- Closes the window through which a technician inspects a toothed belt inside a fixed round drum.
- The drum is 140 mm in outside diameter and 60 high, and stands on a base plate flush with its outside.
- The window is 44 mm wide and reaches from the base plate to 27 mm above it. The drum's wall is solid above and beside it.
- The lid must keep fingers out, yet come off with one small key and leave no loose clips.
- It carries no load but an occasional knock.
- Dry indoor air; 20 a year.

One M3 screw makes the lid quick to remove, but a flat lid could swivel round it. I therefore curve the lid to the drum: its inside diameter is 140.06 mm, so it can't turn about a radial screw without lifting off the surface.

The lid is 56 mm wide and 41.5 high. That overlaps the window by 6 mm on each side and 15 mm above. The countersunk screw goes into the solid wall 35 mm above the base plate, clear of the opening. The lower edge stops 0.5 mm above the plate.

At about 2.9 mm thick, the curved PA12 shell takes a knock and a flush screw head. Powder printing forms the curve, the 7 mm corners and the countersink together, with no tool.

The part in build123d (millimetres):

```python
"""Drum lid. Its curve keeps it straight under one screw.

z runs up the drum's axis from the floor; the base plate's top is at DRUM_Z = 548. The window faces -y.
"""

import math
from typing import NamedTuple
from build123d import *

Y = Vector(0, 1, 0)
YAW_Z = 608
LEAD_IN = 0.3
BOND = 0.06
SLIP = 0.1
SEAM = 0.5
PITCH = {2: 0.4, 2.5: 0.45, 3: 0.5, 4: 0.7, 5: 0.8, 6: 1, 8: 1.25}
CLEARANCE = {2: 2.4, 2.2: 2.6, 2.5: 2.9, 3: 3.4, 4: 4.5, 5: 5.5, 6: 6.6, 8: 9}
HEAD_D = {2: 3.8, 2.2: 4.2, 2.5: 4.5, 3: 5.5, 4: 7, 5: 8.5, 6: 10, 8: 13}
CAP, BUTTON, SUNK, HEX, TAPPING = "ISO4762", "ISO7380", "ISO10642", "ISO4017", "TAPPING"
SCREW_NAME = {CAP: "Cap screw", BUTTON: "Button screw", SUNK: "Sunk screw", HEX: "Hex bolt", TAPPING: "Tapping screw"}
INSERT_D = 4
INSERT_L = 4
YAW_BASE_Z = 540
YAW_BASE_T = 8
DRUM_D = 140
UPRIGHT = (Align.CENTER, Align.CENTER, Align.MIN)
CUT, KEEP = Mode.SUBTRACT, Mode.INTERSECT


def aim(point, way, x=None):
    """The place at a point whose z lies along way."""
    return Plane(point, x_dir=x, z_dir=way).location


def outline(corners, plane=Plane.XY):
    """A sketch through corners (u, v) or (u, v, radius)."""
    turn = sum(a[0] * b[1] - b[0] * a[1] for a, b in zip(corners, [*corners[1:], corners[0]]))
    with BuildSketch(plane) as sketch:
        Polygon(*[c[:2] for c in (corners if turn > 0 else corners[::-1])], align=None)
        for u, v, radius in (c for c in corners if len(c) > 2):
            fillet(sketch.vertices().sort_by_distance((u, v, 0))[0], radius)
    return sketch.sketch


def panel(u0, u1, v0, v1, radius=0, plane=Plane.XY):
    """A rectangle between limits, with round corners."""
    with BuildSketch(plane) as sketch:
        with Locations(((u0 + u1) / 2, (v0 + v1) / 2)):
            RectangleRounded(abs(u1 - u0), abs(v1 - v0), radius) if radius else Rectangle(abs(u1 - u0), abs(v1 - v0))
    return sketch.sketch


def at_y(y):
    """The sketch plane (x, z); it extrudes toward -y."""
    return Plane.XZ.offset(-y)


def half_section(outside, inside=None, lead=LEAD_IN):
    """The section of a round piece. Each side reads z, diameter, z, diameter ... z upward; its edges get a lead-in."""
    def stairs(side):
        return [(side[k] / 2, side[k + step]) for k in range(1, len(side), 2) for step in (-1, 1)]

    inside = inside if isinstance(inside, tuple) else (outside[0], inside or 0, outside[-1])
    corners, points = [Vector(c) for c in stairs(outside) + stairs(inside)[::-1]], []
    for a, b, c in zip([corners[-1], *corners], corners, [*corners[1:], corners[0]]):
        if lead and b.X > 0 and (b - a).cross(c - b).Z > 0 and min((b - a).length, (c - b).length) > 2.2 * lead:
            points += [b + (a - b).normalized() * lead, b + (c - b).normalized() * lead]
        else:
            points.append(b)
    return outline([(p.X, p.Y) for p in points], Plane.XZ)


def pegs(spots, way, d, length, start=0, mode=Mode.ADD):
    """Cylinders that run along way, from start beyond each spot."""
    with Locations(*[aim(Vector(spot) + way * start, way) for spot in spots]):
        Cylinder(d / 2, length, align=UPRIGHT, mode=mode)


def drill(spots, way, d, depth, start=0):
    pegs(spots, way, d, depth, start, CUT)


class Screws(NamedTuple):
    """A set of like screws. Their heads bear at spots and look along way; grip is what they clamp."""
    kind: str
    d: float
    length: float
    grip: float
    way: Vector
    spots: list

    @property
    def piece(self):
        return f"{SCREW_NAME[self.kind]} {'' if self.kind == TAPPING else 'M'}{self.d:g}x{self.length:g}"

    @property
    def mouths(self):
        return [Vector(spot) - self.way * self.grip for spot in self.spots]

    @property
    def thread(self):
        return math.ceil(self.length - self.grip + 1.5 * PITCH[self.d])

    def moved(self, place):
        return self._replace(way=(place * Pos(self.way)).position - place.position, spots=[(place * Pos(spot)).position for spot in self.spots])

    def clear(self, sink=0):
        """Cuts the clearance holes, and wells of that depth for the heads."""
        drill(self.spots, -self.way, CLEARANCE[self.d], self.grip)
        if self.kind == SUNK:
            with Locations(*[aim(spot, -self.way) for spot in self.spots]):
                Cone(1.12 * self.d, self.d / 2, 0.62 * self.d, align=UPRIGHT, mode=CUT)
        if sink:
            drill(self.spots, self.way, HEAD_D[self.d] + 1, sink)

    def tap(self, through=0):
        """Cuts the tapped holes: through a wall of that thickness, or blind with the tap drill running on."""
        drill(self.mouths, -self.way, self.d, through or self.thread)
        if not through:
            drill(self.mouths, -self.way, self.d - PITCH[self.d], self.thread + 2 * PITCH[self.d])

    def seat_inserts(self):
        drill(self.mouths, -self.way, INSERT_D, max(INSERT_L, self.length - self.grip) + 1.5)

    def threads(self, depth=0):
        """The tapped holes, as a bought part lists them."""
        return [thread(False, self.d, PITCH[self.d], mouth, mouth - self.way * (depth or self.thread)) for mouth in self.mouths]


def thread(male, d, pitch, start, end):
    return {"male": male, "d": d, "pitch": pitch, "from": list(start), "to": list(end)}


DRUM_Z = YAW_BASE_Z + YAW_BASE_T
DRUM_LID_SCREW = Screws(SUNK, 3, 8, 3, -Y, [(0, -DRUM_D / 2 - 3, DRUM_Z + 35)])

with BuildPart() as lid:
    revolve(half_section((DRUM_Z, DRUM_D + 2 * DRUM_LID_SCREW.grip - SLIP, YAW_Z), DRUM_D + BOND, 0), Axis.Z)
    extrude(panel(-28, 28, DRUM_Z + SEAM, DRUM_Z + 42, 7, at_y(0)), DRUM_D, mode=KEEP)
    DRUM_LID_SCREW._replace(grip=DRUM_LID_SCREW.length).clear()

result = lid.part
```
